The drone's 1.2 mm plastic body needs a stiffener bonded along its lower right inside corner, from behind the nose to the fin.

With y measured forward from the wing's leading edge and z up from the belly's lowest point, the outside of that corner runs as follows:

| y | half width | belly z | corner radius |
|---|---|---|---|
| 200 | 58 | 43 | 30 |
| 0 | 68 | 16 | 18 |
| −250 | 66 | 2 | 18 |
| −500 | 43 | 17 | 15 |
| −720 | 19 | 35 | 10 |

It must pass the launch pin blocks at y 106 and −273 and tie together the cross frames at 40, −262, −470 and −712. A frame at −792 stays free of it. A launch pin can feed in 325 N lengthwise. Mass matters, since the tail end is far behind the balance point. Six a year.

The part works lengthwise and is held by glue all along, so it needs little section but a shape that follows the corner. I take 6 mm tube in 6061-T6 with a 0.5 mm wall. Its section is 8.6 mm², so a pin's whole 325 N gives 38 MPa. A solid 6 mm rod would weigh over three times as much for strength that isn't needed.

The centre line runs from y 215 to −760. That passes both launch blocks and all four frames, and ends before the frame at −792. Its course is set out 0.15 mm off the shell for filled adhesive, because the formed corner curves both ways. The straights and the bends cut inside the body's curve, though, so the gap widens to as much as 0.8 mm behind y 90 and to about 1.5 mm around y 170. The bead of filled adhesive must be laid thick enough to fill it there.

The tube is bent to the corner's course with every bend on a 250 mm radius. The body turns gently enough for that, and so wide a bend doesn't kink the thin wall. One radius also means one bending tool.

The part in CadQuery (millimetres):

```python
"""Right lower longeron."""

import math
import cadquery as cq

FILLED = 0.15  # bond line with filler against a formed face that is curved both ways
BODY = [(327, 23, 105, 151, 22, 22), (300, 35, 91, 164, 30, 30), (260, 47, 70, 176, 33, 33), (200, 58, 43, 187, 30, 32),
        (150, 63, 28, 190, 24, 29), (100, 66, 22, 189, 20, 27), (0, 68, 16, 187, 18, 24), (-150, 68, 7, 168, 18, 18),
        (-250, 66, 2, 146, 18, 16), (-290, 64, 1, 143, 18, 16), (-380, 56, 6, 130, 17, 16), (-500, 43, 17, 118, 15, 15),
        (-620, 30, 27, 115, 13, 14), (-720, 19, 35, 113, 10, 15), (-790, 8.7, 40, 107, 6, 7.5), (-823, 6.2, 42, 104, 5, 5)]
SHELL = 1.2
DRAFT = 1.5
TUBE_D, TUBE_WALL, TUBE_BEND = 6, 0.5, 250  # longerons


def tan(degrees):
    return math.tan(math.radians(degrees))


def between(rows, at):
    """The row at this station, on curves that pass through the given rows and never overshoot them."""
    rows = sorted(rows)
    rates = [[(v - u) / (b[0] - a[0]) for u, v in zip(a, b)] for a, b in zip(rows, rows[1:])]
    slopes = [rates[0], *([2 * p * q / (p + q) if p * q > 0 else 0 for p, q in zip(a, b)] for a, b in zip(rates, rates[1:])), rates[-1]]
    if not rows[0][0] < at < rows[-1][0]:
        k = -1 if at > rows[0][0] else 0
        return [v + s * (at - rows[k][0]) for v, s in zip(rows[k], slopes[k])][1:]
    k = max(i for i, r in enumerate(rows) if r[0] <= at)
    h = rows[k + 1][0] - rows[k][0]
    t = (at - rows[k][0]) / h
    return [(1 + 2 * t) * (1 - t) ** 2 * a + t * (1 - t) ** 2 * h * p + t * t * (3 - 2 * t) * b + t * t * (t - 1) * h * q
            for a, b, p, q in zip(rows[k], rows[k + 1], slopes[k], slopes[k + 1])][1:]


def body_row(y, inset=0.0):
    """Half width, belly and lower corner radius of the fuselage at y, this far inside its outer face."""
    row, ahead, behind = (between(BODY, y + d) for d in (0, 1, -1))
    w, z0 = (v + way * inset * math.hypot(1, (a - b) / 2) for v, a, b, way in zip(row, ahead, behind, (-1, 1)))
    return w, z0, min(row[3] - inset, w - 0.5)


def body_corner(y, inset):
    """Centre and radius of the lower corner."""
    w, z, r = body_row(y, inset)
    return w - r, z + (w - r) * tan(DRAFT) + r * math.hypot(1, tan(DRAFT)), r


def longeron_points():
    """Corners of the right longeron's centre line, which lies against the shell."""
    inset = SHELL + TUBE_D / 2 + FILLED
    corners = {y: body_corner(y, inset) for y in (215, 150, 90, 0, -150, -250, -310, -400, -480, -540, -600, -670, -715, -760)}
    return [cq.Vector(x + r * math.sqrt(0.5), y, z - r * math.sqrt(0.5)) for y, (x, z, r) in corners.items()]


def longeron_path():
    """The centre line, with an arc of the bend radius at each corner."""
    points = longeron_points()
    edges, start = [], points[0]
    for a, b, c in zip(points, points[1:], points[2:]):
        u, v = (b - a).normalized(), (c - b).normalized()
        setback = TUBE_BEND * math.tan(u.getAngle(v) / 2)
        bend_start, bend_end = b - u * setback, b + v * setback
        edges += [cq.Edge.makeLine(start, bend_start), cq.Edge.makeTangentArc(bend_start, u, bend_end)]
        start = bend_end
    edges.append(cq.Edge.makeLine(start, points[-1]))
    return cq.Wire.assembleEdges(edges)


path = longeron_path()
first, second = longeron_points()[:2]
result = (
    cq.Workplane(cq.Plane(origin=first, normal=second - first))
    .circle(TUBE_D / 2)
    .circle(TUBE_D / 2 - TUBE_WALL)
    .sweep(path, transition="transformed")
)
```
